In a braked artificial knee, a head turns on an axle between two cheeks. This piece carries the axle's bearing in the medial cheek and stops the head at both ends of its travel. Datum: knee axis and mid-plane, angles from rearward with up positive.
- Cheek: flat at y = 30, from x = -21.5 to 16 at the axis, but only to about 7.5 near its foot, and down to 38 mm under the axis, outer face at y = 34.2, a 20 mm bore on the axis, and a keyway 6 mm wide and 2 mm deep from 21 to 36 mm under the axis, 2.5 mm in front of it.
- Bearing: 16 mm outside, 14 mm long, for a 12 mm axle, loaded with 3.8 kN by the damper.
- Head: a 1 mm washer runs on its face at y = 18.95, in a channel 21 mm wide. Its stop faces reach 20 mm from the axis and arrive at -143° when straight and -107.7° at full bend.
- Each stop: 75 N m on this side.
- Outside, a cover cap snaps over an 18 x 1.5 O-ring. It sits on the cheek at y = 34.2; its 20.4 mm lip snaps in behind the ring at y = 35.5, and its pocket ends at y = 37.8.
- A front cover is held by an M3 x 12 screw from above, at x = -16.5, y = 27. It also clamps a carrier's foot on this piece, 11.5 mm above the axis, and its tip ends 5.3 mm above the axis.
- 3,000 a year.

Bearing seat, stop and key belong in one piece, so that the stop's moment goes straight into the cheek. I mill it from 7075 from both faces, the O-ring groove with a T-slot cutter. The cover screw's hole is drilled and tapped from above, in a third clamping.

A 6 mm plate lies on the cheek's flat. Its 20.03 mm spigot presses into the bore, and a slimmer 19.9 mm nose leads it in and carries the O-ring groove. The bearing is longer than the cheek has room for, so a boss carries its seat 4 mm inward, into the head's channel. The boss ends at y = 20 and leaves the washer 0.05 mm.

The stop block reaches 11 mm inward and fills the angle from -143° to -107.7°. At about 18 mm radius it takes 75 / 0.018 = 4.2 kN. The key, 28.5 mm under the axis, passes on 2.6 kN, about 150 MPa on its 9 x 2 mm straight flank. An M3 thread, 7.5 mm deep, takes the cover screw.

The part in build123d (millimetres):

```python
"""Medial insert. The plate's inner face lies at y = 0, which is 24 mm from the knee's mid-plane; x and z are measured from the knee axis."""

import math
from build123d import *

KNEE_RANGE = 125
PRESS = 0.03
LEAD_IN = 0.3


def groove(d, root, z, width):
    return [(d, z - width / 2), (root, z - width / 2), (root, z + width / 2), (d, z + width / 2)]


CAP_SEAT_Y = 34.2
CAP_DROOP = 6
CAP_RING = (18.2, 12, 2)
LEAD_HOLE_D, LEAD_HOLE_AT = 5, 18.2  # a notch in the plate's front edge: its width, and how far from the axis its round end is centred
BEARING_D = 16
BEARING_SEAT, BEARING_DEPTH, BEARING_SHOULDER = BEARING_D - 0.03, 10.2, 13.5  # 16 R6, for light alloy
INSERT_Y, INSERT_THICK, INSERT_R, INSERT_SPIGOT_D, INSERT_HEIGHT, INSERT_BOSS = 24, 6, 11.5, 20, 13.6, 4  # the boss carries the bearing on inward
INSERT_NOSE_D, INSERT_NOSE_FROM = 19.9, CAP_SEAT_Y - INSERT_Y  # the nose leads the spigot into its press fit in the cheek
INSERT_FRONT, INSERT_BOTTOM = -21.5, -38
INSERT_SIDE = [(INSERT_R, INSERT_R, INSERT_R), (INSERT_FRONT, INSERT_R, 1), (INSERT_FRONT, -19, 8), (-8, INSERT_BOTTOM, 4), (3, INSERT_BOTTOM, 4), (INSERT_R, -2, INSERT_R)]
KEY_X = -2.5
KEY_TOP = -21
KEY_BOTTOM = -36
KEY_WIDTH = 6
KEY_HEIGHT = 2
WING_ANGLE = 18
NOSE_ANGLE = -143
STOP_OVERRUN = 0.7
STOP_ANGLE = WING_ANGLE - KNEE_RANGE - STOP_OVERRUN
STOP_HEIGHT, STOP_CORNERS = 11, [(14.8, STOP_ANGLE), (14.8, NOSE_ANGLE), (25, NOSE_ANGLE), (28, STOP_ANGLE)]  # radius and angle
COVER_SCREW_AT, COVER_SCREW_D, COVER_THREAD_DEPTH, COVER_HOLE_DEPTH = (-16.5, INSERT_Y + INSERT_THICK / 2), 3, 7.5, 9
SENSOR_BOARD_D, SENSOR_BOARD_TAIL, SMALL_BOARD_THICK = 16, (LEAD_HOLE_AT + 1.8, 4.6), 0.8
SENSOR_SEAT, SENSOR_PLAY = INSERT_HEIGHT - SMALL_BOARD_THICK, 0.2


def half_section(outline):
    """The half section of a turned piece, on the XZ plane."""
    corners = [c for c in outline if isinstance(c, tuple)]
    arcs = {outline[k + 1]: c for k, c in enumerate(outline) if not isinstance(c, tuple)}
    spots, path = [Vector(c[0] / 2, c[1]) for c in corners], []
    for k, (corner, spot) in enumerate(zip(corners, spots)):
        if len(corner) == 3:
            path += [(spot + (spots[n % len(spots)] - spot).normalized() * corner[2], 0) for n in (k - 1, k + 1)]
        else:
            path.append((spot, arcs.get(corner, 0)))
    with BuildSketch(Plane.XZ) as sketch:
        with BuildLine():
            for (start, _), (end, radius) in zip(path[-1:] + path, path):
                RadiusArc(start, end, -radius) if radius else Line(start, end)
        make_face()
    return sketch.sketch


def rounded(corners, plane=Plane.XY):
    """A polygon whose corners (x, y, radius) are rounded."""
    with BuildSketch(plane) as sketch:
        with BuildLine():
            Polyline(*[c[:2] for c in corners], close=True)
        make_face()
        for x, y, radius in (c for c in corners if len(c) == 3):
            fillet(sketch.vertices().sort_by_distance((x, y, 0))[0], radius)
    return sketch.sketch


def polar(radius, angle):
    return radius * math.cos(math.radians(angle)), radius * math.sin(math.radians(angle))


def bore(d, start, way, depth):
    """A hole that is cut from a point along a direction."""
    add(Solid.make_cylinder(d / 2, depth, Plane(start, z_dir=way)), mode=Mode.SUBTRACT)


def side_plane(side, y, angle=0):
    """On one side of the knee, looking outward, with its x at that angle above rearward."""
    x, z = polar(1, angle)
    return Plane((0, side * y, 0), x_dir=(x, 0, z), z_dir=(0, side, 0))


def insert_side():
    with BuildSketch(Plane.XZ) as view:
        add(rounded(INSERT_SIDE))
        SlotCenterPoint(polar(LEAD_HOLE_AT + 4, 180 + CAP_DROOP), polar(LEAD_HOLE_AT, 180 + CAP_DROOP), LEAD_HOLE_D, mode=Mode.SUBTRACT)  # lets a sensor's lead pass in the lateral cheek's piece, which shares this outline; unused here
    return view.sketch


def stop_block():
    return rounded([(*polar(*corner), 1.5) for corner in STOP_CORNERS], Plane.XZ)


def insert_key():
    with BuildSketch(Plane.XZ) as key, Locations((KEY_X, (KEY_TOP + KEY_BOTTOM) / 2)):
        SlotOverall(KEY_TOP - KEY_BOTTOM, KEY_WIDTH + PRESS, rotation=90)
    return key.sketch


def revolved(outline):
    with BuildPart() as part:
        revolve(half_section(outline), Axis.Z)
    return part.part


side = 1

out = Vector(0, side, 0)
spigot = [(0, -INSERT_BOSS), (INSERT_SPIGOT_D + PRESS, -INSERT_BOSS), (INSERT_SPIGOT_D + PRESS, INSERT_NOSE_FROM), (INSERT_NOSE_D, INSERT_NOSE_FROM),
          *groove(INSERT_NOSE_D, *CAP_RING), (INSERT_NOSE_D, INSERT_HEIGHT, LEAD_IN), (0, INSERT_HEIGHT)]
seat = [(0, -INSERT_BOSS), (BEARING_SEAT + 2 * LEAD_IN, -INSERT_BOSS), (BEARING_SEAT, LEAD_IN - INSERT_BOSS), (BEARING_SEAT, BEARING_DEPTH), (0, BEARING_DEPTH)]
with BuildPart() as insert:
    extrude(insert_side(), INSERT_THICK, dir=out)
    extrude(insert_key(), INSERT_THICK + KEY_HEIGHT, dir=out)
    extrude(stop_block(), STOP_HEIGHT, dir=-out)
    add(side_plane(side, 0) * revolved(spigot))
    add(side_plane(side, 0) * revolved(seat), mode=Mode.SUBTRACT)
    bore(BEARING_SHOULDER, (0, 0, 0), out, INSERT_HEIGHT)
    if side < 0:
        with BuildSketch(side_plane(side, SENSOR_SEAT, 180 + CAP_DROOP)):  # a sensor board's seat, cut only in the lateral cheek's piece
            Circle((SENSOR_BOARD_D + SENSOR_PLAY) / 2)
            Rectangle(INSERT_R, SENSOR_BOARD_TAIL[1] + SENSOR_PLAY, align=(Align.MIN, Align.CENTER))
        extrude(amount=SMALL_BOARD_THICK, mode=Mode.SUBTRACT)
    for d, depth in ((COVER_SCREW_D, COVER_THREAD_DEPTH), (2.5, COVER_HOLE_DEPTH)):
        bore(d, (COVER_SCREW_AT[0], side * INSERT_THICK / 2, INSERT_R), (0, 0, -1), depth)

result = insert.part
```
